This plate is the frame of a small indoor robot car. Users also screw boards and line sensors to it with M3 screws. Positions count from the middle of the wheel axle, x towards the tail, in mm.

- Drives: upright hangers, 3 thick and 10 wide along x, at x 20.5, y ±28.6 and ±50.4. Their 15.5 wide heads rest on top.
- Tyres: 66 diameter, 27 wide, inner faces at y ±54.
- Counting discs: 25.5 diameter, 2 thick, at x 0, y ±22.5, centred 12.5 under the plate. A light barrier, 6.5 along x by 14 along y, straddles each from above.
- Switch at x 28: opening 13.7 x 8.5, panel 3 thick.
- Battery box: M3 at x 67.5, y ±23.5.
- Castor: four M3, 24 x 30 apart, about x 113. Its roller stands at up to x 125.
- Load: 10 N anywhere between axle and castor.
- Room: 230 x 170. The nose should meet obstacles before the tyres do.
- 20,000 a year.

The switch asks for a 3 mm panel, so I check whether 3 mm acrylic carries the load. The weakest place is at the rear wire slots, 75 mm behind the axle, which leave 81 mm of width. With 10 N there the moment is 10 x 75 x 50 / 125 = 300 N mm, which gives 2.5 MPa, far below what acrylic bears. It is laser-cut, so the many openings need no tool and the plate stays flat for boards.

The body is 100 mm wide, which leaves 4 mm to each tyre. In front of the wheels it widens to a half-elliptical bumper of 164 mm, which reaches 82 mm from the middle where the tyres reach 81 mm, so the nose meets obstacles first. A bumper of 150 mm would leave the outer 6 mm of each tyre exposed; the room of 170 mm allows the wider one.

Acrylic cracks from sharp corners. The wire slots and the crosses for the discs have 0.4 mm corners, and the hanger slots have relieved ones. Those slots have 0.15 mm of play along the hanger and 0.25 mm across it, since sheet thickness scatters. The outer hangers stand in notches in the edge. The switch opening would crack from square corners too, so it has the same 0.4 mm relief in them as the hanger slots, which the switch's rim covers. Three slots in the bumper take line sensors. The middle one is 35 mm long, which leaves 3.4 mm to each of the others; at 39 mm it would leave only 1.4 mm, too little in a nose that takes knocks.

The tail has holes for the users' screws. Those at x 115, y ±45 leave 3.3 mm to the edge, where x 118 would leave only 1.3 mm. Those at x 112.5, y ±20 are 3.4 mm, since 3 mm would pinch an M3 screw.

The part in CadQuery (millimetres):

```python
"""Deck. Its underside is z = 0, which lies 12.5 above the wheel axle."""

import math

import cadquery as cq

SHEET = 3
DECK_W = 100
BUMPER_W, BUMPER_DEPTH, BUMPER_X = 164, 34, -45  # half an ellipse in front of BUMPER_X, 1 wider than the tyres on each side
TAIL_DEPTH, TAIL_X = 15.5, 115  # half an ellipse behind TAIL_X
SENSOR_HOLE, SENSOR_X = 20, -44.5
LINE_SLOT_W, LINE_SLOT_L, LINE_SLOT_X = 3.8, 35, -72.5  # slots for line sensors
WING_SLOT_L, WING_SLOT_AT, WING_SLOT_ANGLE = 50, (-62.5, 44), 67
WIRE_SLOT_L, WIRE_SLOT_W, WIRE_SLOT_PITCH = 9.5, 4.5, 8
FRONT_SLOTS_AT, REAR_SLOTS_AT = (SENSOR_X, 33), (85, 40)
CROSS_Y, CROSS_L, CROSS_W, CROSS_ARM = 22.5, 21, 7, 14.5  # long arm for the disc, short arm for a light fork
CORNER_R, WING_R = 0.4, 1  # against cracks; the wings' tips and roots
SIDE_HOLES = [(-61, 24, 3.8), (-29.5, 40, 3.8), (-22.5, 24, 3.4), (-17, 33, 5), (31.5, 14, 5), (46.5, 45, 3.4),
              (61.5, 37.5, 5), (112.5, 20, 3.4), (115, 45, 3.4), (124, 27, 3.4)]  # x, y and diameter, on both sides
CENTRE_HOLES = [(-15, 3.4), (0, 3.8), (14.5, 3.4)]  # x and diameter
M3_CLEAR = 3.2
SLOT_PLAY = (0.15, 0.25)  # along a tab and across it: the sheet's thickness scatters too
TAB_W = 10
BOX_T = 18.8
BOX_OUT = BOX_T / 2
MOUNT_X = 20.5
CASTOR_X, CASTOR_HOLES = 113, (24, 30)
SWITCH_X = 28
SWITCH_CUT = (13.7, 8.5)
HOLDER_X, HOLDER_HOLE_Y = 67.5, 23.5
DRIVE_Y = 39.5
TAB_Y = (DRIVE_Y - BOX_OUT - SHEET / 2, DRIVE_Y + BOX_OUT + SHEET / 2)  # inner and outer


def rounded(points, length, width):
    """Rectangular openings with rounded corners."""
    return cq.Workplane("XY").pushPoints(points).rect(length, width).extrude(SHEET).edges("|Z").fillet(CORNER_R)


def relieved(x, y, length, width):
    """A rectangular opening with relieved corners."""
    a, b, r = length / 2, width / 2, CORNER_R
    return (
        cq.Workplane("XY", origin=(x, y, 0))
        .moveTo(-a, -b)
        .threePointArc((-a + r, -b - r), (-a + 2 * r, -b))
        .lineTo(a - 2 * r, -b)
        .threePointArc((a - r, -b - r), (a, -b))
        .lineTo(a, b)
        .threePointArc((a - r, b + r), (a - 2 * r, b))
        .lineTo(-a + 2 * r, b)
        .threePointArc((-a + r, b + r), (-a, b))
        .close()
        .extrude(SHEET)
    )


# where the wing tip's rounding touches the bumper's ellipse: the ellipse's parameter and the slope there
tip = slope = 0.0
for _ in range(30):
    tip = math.asin(WING_R * (1 + math.sin(slope)) / BUMPER_DEPTH)
    slope = math.atan(BUMPER_W / 2 / BUMPER_DEPTH * math.tan(tip))
tip_x, tip_y = BUMPER_X - BUMPER_DEPTH * math.sin(tip), BUMPER_W / 2 * math.cos(tip)
wing_y = tip_y - WING_R * math.cos(slope)  # end of the wing's straight rear edge
tip_angle = math.degrees(tip)

deck = (
    cq.Workplane("XY")
    .moveTo(TAIL_X, -DECK_W / 2)
    .ellipseArc(TAIL_DEPTH, DECK_W / 2, -90, 90)
    .lineTo(BUMPER_X + WING_R, DECK_W / 2)
    .tangentArcPoint((BUMPER_X, DECK_W / 2 + WING_R), relative=False)
    .lineTo(BUMPER_X, wing_y)
    .tangentArcPoint((tip_x, tip_y), relative=False)
    .ellipseArc(BUMPER_DEPTH, BUMPER_W / 2, 90 + tip_angle, 270 - tip_angle)
    .tangentArcPoint((BUMPER_X, -wing_y), relative=False)
    .lineTo(BUMPER_X, -DECK_W / 2 - WING_R)
    .tangentArcPoint((BUMPER_X + WING_R, -DECK_W / 2), relative=False)
    .close()
    .extrude(SHEET)
)

# openings that both sides have
front_x, front_y = FRONT_SLOTS_AT
rear_x, rear_y = REAR_SLOTS_AT
side = (
    cq.Workplane("XY")
    .pushPoints([WING_SLOT_AT])
    .slot2D(WING_SLOT_L, LINE_SLOT_W, WING_SLOT_ANGLE)
    .extrude(SHEET)
    .union(rounded([(front_x, front_y + i * WIRE_SLOT_PITCH) for i in (-1, 0, 1)], WIRE_SLOT_L, WIRE_SLOT_W))
    .union(rounded([(rear_x + i * WIRE_SLOT_PITCH, rear_y) for i in (-1, 0, 1)], WIRE_SLOT_W, WIRE_SLOT_L))
    .union(rounded([(0, CROSS_Y)], CROSS_L, CROSS_W))
    .union(rounded([(0, CROSS_Y)], CROSS_W, CROSS_ARM))
)
for y in TAB_Y:  # the inner tab's slot and the outer tab's notch, with relieved corners
    side = side.union(relieved(MOUNT_X, y, TAB_W + SLOT_PLAY[0], SHEET + SLOT_PLAY[1]))
for x, y, diameter in [*SIDE_HOLES, (HOLDER_X, HOLDER_HOLE_Y, M3_CLEAR)]:
    side = side.union(cq.Workplane("XY").moveTo(x, y).circle(diameter / 2).extrude(SHEET))
deck = deck.cut(side).cut(side.mirror("XZ"))

# openings on the centre line, and the castor's holes
deck = deck.cut(
    cq.Workplane("XY").pushPoints([(LINE_SLOT_X, 0)]).slot2D(LINE_SLOT_L, LINE_SLOT_W, 90).extrude(SHEET)
)
for x, diameter in [(SENSOR_X, SENSOR_HOLE), *CENTRE_HOLES]:
    deck = deck.cut(cq.Workplane("XY").moveTo(x, 0).circle(diameter / 2).extrude(SHEET))
deck = deck.cut(relieved(SWITCH_X, 0, *SWITCH_CUT))  # relieved corners, under the switch's rim
deck = deck.cut(
    cq.Workplane("XY", origin=(CASTOR_X, 0, 0)).rarray(*CASTOR_HOLES, 2, 2).circle(M3_CLEAR / 2).extrude(SHEET)
)

result = deck
```
